Fixed body of a vertical cable duct, 2,000 a year. Datums: its front edges and mid-length.

- **Behind:** a cabinet upright with M6 fixing points in one line, 44.45 mm apart, the nearest 22.2 mm above and below mid-length; any three may be free. Height available: 1866.9 mm. Depth: 63 mm.
- **In front:** a cover that rests on the front edges and laps the sides 14.8 mm at most. It hangs on M6 blind rivet nuts in two side faces 65 mm apart, at 0, ±450 and ±900 mm, 7.5 mm from the front edge. Nuts need 9 mm holes, 13 mm seats and 0.5–3 mm grip.
- **Load:** 100 N of cords and 18 N of cover, downwards; 50 N forwards on the cover.
- **Cords:** out sideways within 30 mm of any height, to the rear and at both ends. Jackets must not be cut.
- **Earthing:** nuts to cabinet, no lead.

Standard tooling only; sheets are 2000 mm long.

One U of 1.2 mm DC01 steel, 65 mm wide, 55 mm deep and 1866.1 mm long, needs no joint. With the channel's own 19 N, one screw alone would bear 137 / (6 × 1.2) = 19 MPa.

The side windows, 60 x 30 mm, start 17 mm from the front edge, so the cover's 14.8 mm lap leaves them open and the nuts get an unbroken strip; test its ends under the cover's 50 N. Bridges of 38 mm and end posts of 21 mm keep an opening within 21 mm of any height. The back has 100 x 35 mm windows and a notch at each end. Window corners have a 9 mm radius for the jackets. That does not blunt the punched edges, which can cut a jacket, so all edges are brushed round to 0.3 mm on both faces before bending. The eight corners where the notches and walls end would cut too if left square; they have a 3 mm radius.

Two rows of 6.6 mm holes at 44.45 mm accept whichever fixing points are free.

Four cut-out shapes and a 3 mm corner tool suit a turret punch; brushing and two brake bends follow. The powder coat is masked at the nut holes and inside along both rows of mounting holes. Bare metal at the end holes alone would miss the need, since the three free points may include neither end. One 12 mm tape a row, on the 12.5 mm flat between windows and bend, saves 84 separate masks. Any cabinet screw then earths the channel, unless a plastic washer lies under its head. The bare strips can rust in a damp room.

The part in CadQuery (millimetres):

```python
"""Channel, lying on its front edges: z = 0 there and runs to the rear; y is the height, from mid-length."""

import cadquery as cq

UNIT, UNITS = 44.45, 42  # EIA-310 rack unit
LENGTH = UNIT * UNITS - 0.8  # EIA-310 clearance to the neighbours
SHEET, CORNER_R = 1.2, 2.5  # the radius is the outside of every bend
WIDTH, DEPTH = 65, 55
WINDOW_R = 9
WEB_WINDOW_L, WEB_WINDOW_W, WEB_PITCH, WEB_WINDOWS = 100, 35, 137, 13
WALL_WINDOW_L, WALL_WINDOW_W, WALL_PITCH, WALL_WINDOWS = 60, 30, 98, 19
WALL_WINDOW_Z = 32  # from the wall's free edge
MOUNT_D, MOUNT_SPAN = 6.6, 47  # ISO 273 clearance for the cabinet's M6 screws, one pair a rack unit
NUT_HOLE, NUT_Z = 9, 7.5  # the rivet nut's hole, 9 +0.1
NUT_PITCH, NUTS = 450, 5  # in each wall
END_R = 3  # corners of the walls and the notches at both ends
# Not drawn: all edges brushed round to 0.3 on both faces before bending; the coat masked at the nut holes and, inside,
# in a strip 12 wide along each row of mounting holes


def bent_block(width, height, radius):
    """A block along y, standing on z = 0, with its two upper long edges rounded."""
    return (
        cq.Workplane("XY")
        .box(width, LENGTH, height, centered=(True, True, False))
        .edges("|Y and >Z")
        .fillet(radius)
    )


channel = bent_block(WIDTH, DEPTH, CORNER_R).cut(
    bent_block(WIDTH - 2 * SHEET, DEPTH - SHEET, CORNER_R - SHEET)
)

web = cq.Workplane("XY", origin=(0, 0, DEPTH))
web_windows = (
    web.rarray(1, WEB_PITCH, 1, WEB_WINDOWS + 2)  # the outer two run out as the end notches
    .rect(WEB_WINDOW_W, WEB_WINDOW_L)
    .extrude(-SHEET)
    .edges("|Z")
    .fillet(WINDOW_R)
)
mount_holes = (
    cq.Workplane("XY", origin=(0, 0, DEPTH))
    .rarray(MOUNT_SPAN, UNIT, 2, UNITS)
    .circle(MOUNT_D / 2)
    .extrude(-SHEET)
)

wall_windows = (
    cq.Workplane("YZ", origin=(-WIDTH / 2, 0, WALL_WINDOW_Z))
    .rarray(WALL_PITCH, 1, WALL_WINDOWS, 1)
    .rect(WALL_WINDOW_L, WALL_WINDOW_W)
    .extrude(WIDTH)
    .edges("|X")
    .fillet(WINDOW_R)
)
nut_holes = (
    cq.Workplane("YZ", origin=(-WIDTH / 2, 0, NUT_Z))
    .rarray(NUT_PITCH, 1, NUTS, 1)
    .circle(NUT_HOLE / 2)
    .extrude(WIDTH)
)

channel = channel.cut(web_windows).cut(mount_holes).cut(wall_windows).cut(nut_holes)
channel = channel.faces("<Y or >Y").edges("<Z").fillet(END_R)  # the walls' corners
result = channel.faces("<Y or >Y").edges("|Z").edges(">Z").fillet(END_R)  # the notches' corners
```
